A cutting gantry rolls on a ladder-shaped rail: two long members face each other across rungs. Datum: X = 0 at the rung ends, Y = 0 mid-length, Z = 0 on the leg tops.

- 400 a year; sparks and iron dust. Length 4,500 mm.
- Rungs, 40 square: Y ±247.5, then every 495. Bracket screw M6, 46 nearer mid-length, Z 20.
- Legs, 40 square: X 26, Y 0 and ±1,732.5. M6 at 46 either side.
- Guide rod, 10 mm: X 44, Z 32. Rollers, rims at X 47, press it inward with up to 2.6 kN.
- One member carries three 15 × 15 racks: back X 22, underside Z 40, centres 1,464 apart, each with twelve M5 at X 15.6, pitch 122.
- The other carries sensor dogs: M3 at X 15, Y 1,921.5 ±20 and −1,975 ±20. Blocks pass above Z 45.
- End plates: M5 at (X 26, Z 4.5) and (4.5, 20).
- Carriage underside: Z 60.

At 400 pieces of 4.5 m, 1.8 km a year pays for a die, so the section does most of the work. It is a hollow 6063-T6 extrusion, 46 wide and 55 high, with 3.5 mm walls. A ledge at 40 mm takes the rack, and the step at X 22 backs it against the tooth force.

The rod lies in a groove of 10.24 mm whose mouth is only 9.5 mm wide, so it slides in from the end and stays. The rollers press it onto the groove's floor, which is wrapped by a full wall.

A 3.5 mm wall holds too little thread, so three pads, 9 mm thick and 12 mm wide, lie under the rows of screws. The rung, leg and rack patterns are symmetrical about mid-length. I drill every hole in every member, and one part serves both sides, turned end for end. Sawn ends are broken by 0.3 mm, and the threads left open on the ledge are countersunk, because hands run along them.

The model, in CadQuery:

```python
"""Side member."""

import math
import cadquery as cq

SIDES = (-1, 1)
PITCH = {3: 0.5, 5: 0.8, 6: 1}
POINT = 0.3  # length of a drill's point, in diameters
EDGE_BREAK = 0.3  # on the cut edges that a hand meets, of pieces too large for the tumbler
ROD_D = 10
ROD_SUNK = 2
GROOVE_PLAY = 0.24
BUFFER_H = 15
DOG_L = 90
DOG_SCREW = 20
DOG_LEAD = 25
MODULE = 1
TOOTH_PITCH = math.pi * MODULE
RACK_W = 15
RACK_TEETH = 466
RACK_STEP = RACK_TEETH * TOOTH_PITCH
RACK_BACK = RACK_W - MODULE  # from the pitch line
RACK_SCREWS, RACK_SCREW_PITCH, RACK_SCREW_IN = 12, 122, 7.6
RAIL_L = 4500
RAIL_MID = 10
RAIL_H = 55
WALL, PAD_W, PAD_T = 3.5, 12, 9  # extrusion wall, and the pads in it that are tapped
LEDGE_H, ROD_H = RAIL_H - RACK_W, 32
RUNG_L, RUNGS, RUNG_PITCH = 142, 10, 495
MEMBER_W, MEMBER_LEDGE = 46, 22
RAIL_RACKS = (-RACK_STEP, 0, RACK_STEP)
RAIL_DOG_X = 15
PROFILE = 40
MAIN_LEGS = [k * 3.5 * RUNG_PITCH for k in (-1, 0, 1)]
CORNER_HOLE = 26
END_SPACER = 20
PLATE_BACK = 135
HOUSING_FRONT = -440
HOUSING_T = 1.5
BASE_FRONT = HOUSING_FRONT + HOUSING_T
Y_RANGE = [RAIL_MID + s * (RAIL_L / 2 - END_SPACER - BUFFER_H) - edge for s, edge in zip(SIDES, (BASE_FRONT, PLATE_BACK))]
HOME_AT = (-RUNG_L / 2 - RAIL_DOG_X, -125)
RAIL_DOGS = [end + HOME_AT[1] - RAIL_MID + s * (DOG_L / 2 - DOG_LEAD) for s, end in zip(SIDES, Y_RANGE)]

RACK_STATIONS = [(k - (RACK_SCREWS - 1) / 2) * RACK_SCREW_PITCH for k in range(RACK_SCREWS)]
RUNG_YS = [(k - (RUNGS - 1) / 2) * RUNG_PITCH for k in range(RUNGS)]
CORNER_REACH = PROFILE / 2 + CORNER_HOLE
MEMBER_LEG_X = MEMBER_W - PROFILE / 2
MEMBER_RACK_SCREW = MEMBER_LEDGE - RACK_BACK + RACK_SCREW_IN
MEMBER_END_SCREWS = [(MEMBER_LEG_X, PAD_T / 2), (PAD_T / 2, PROFILE / 2)]
END_THREAD = 12

SAWN_END = cq.Plane(origin=(0, RAIL_L / 2, 0), xDir=(1, 0, 0), normal=(0, -1, 0))
CORNERS = [(0, 0), (MEMBER_W, 0), (MEMBER_W, RAIL_H), (MEMBER_LEDGE, RAIL_H), (MEMBER_LEDGE, LEDGE_H), (0, LEDGE_H)]
GROOVE = (MEMBER_W - ROD_SUNK + GROOVE_PLAY / 2, ROD_H)


def through(m):
    """Depth of a thread that runs out through a pad."""
    return PAD_T + 2 * PITCH[m]


def tapped_end(m, thread):
    """The cutter of a blind tapped hole, from the origin along +Y."""
    drill = round(m - PITCH[m] + 0.01, 1)
    depth = thread + 2 * PITCH[m]
    return (
        cq.Workplane("XY")
        .polyline([(0, 0), (m / 2, 0), (m / 2, thread), (drill / 2, thread), (drill / 2, depth), (0, depth + POINT * drill)])
        .close()
        .revolve(360, (0, 0, 0), (0, 1, 0))
    )


# The hollow of the extrusion, with pads for tapped holes
pads = (
    cq.Workplane(SAWN_END)
    .pushPoints([(MEMBER_LEG_X, PAD_T / 2), (MEMBER_LEDGE - PAD_W / 2, LEDGE_H - PAD_T / 2)])
    .rect(PAD_W, PAD_T)
    .extrude(RAIL_L)
)
side_pad = cq.Workplane(SAWN_END).center(PAD_T / 2, PROFILE / 2).rect(PAD_T, PAD_W).extrude(RAIL_L)
groove_wall = cq.Workplane(SAWN_END).center(*GROOVE).circle(ROD_D / 2 + WALL).extrude(RAIL_L)
void = (
    cq.Workplane(SAWN_END)
    .polyline(CORNERS)
    .close()
    .offset2D(-WALL, "intersection")
    .extrude(RAIL_L)
    .cut(pads)
    .cut(side_pad)
    .cut(groove_wall)
    .edges("|Y")
    .fillet(1)
)

# The groove wraps the guide rod, which the rollers press onto its floor
groove = cq.Workplane(SAWN_END).center(*GROOVE).circle((ROD_D + GROOVE_PLAY) / 2).extrude(RAIL_L)

member = (
    cq.Workplane(SAWN_END)
    .polyline(CORNERS)
    .close()
    .extrude(RAIL_L)
    .edges("|Y")
    .filter(lambda e: (round(e.Center().x), round(e.Center().z)) != (MEMBER_LEDGE, LEDGE_H))
    .fillet(1)
    .cut(groove)
    .faces("|Y")
    .edges()
    .chamfer(EDGE_BREAK)
    .cut(void)
)

# Racks and dogs, on the ledge
member = (
    member.copyWorkplane(cq.Workplane("XY", origin=(0, 0, LEDGE_H)))
    .pushPoints([(MEMBER_RACK_SCREW, mid + y) for mid in RAIL_RACKS for y in RACK_STATIONS])
    .cskHole(5, 5 + 2 * EDGE_BREAK, 90, through(5))
)
member = (
    member.copyWorkplane(cq.Workplane("XY", origin=(0, 0, LEDGE_H)))
    .pushPoints([(RAIL_DOG_X, s * DOG_SCREW - y) for y in RAIL_DOGS for s in SIDES])
    .cskHole(3, 3 + 2 * EDGE_BREAK, 90, through(3))
)

# Rungs, from the inner side
member = (
    member.copyWorkplane(cq.Workplane("ZY"))
    .pushPoints([(PROFILE / 2, y - math.copysign(CORNER_REACH, y)) for y in RUNG_YS])
    .hole(6, through(6))
)

# Legs, from below
member = (
    member.copyWorkplane(cq.Workplane("YX"))
    .pushPoints([(y + s * CORNER_REACH, MEMBER_LEG_X) for y in MAIN_LEGS for s in SIDES])
    .hole(6, through(6))
)

# Both ends
for x, z in MEMBER_END_SCREWS:
    end_hole = tapped_end(5, END_THREAD).translate((x, -RAIL_L / 2, z))
    member = member.cut(end_hole).cut(end_hole.mirror("XZ"))

result = member
```
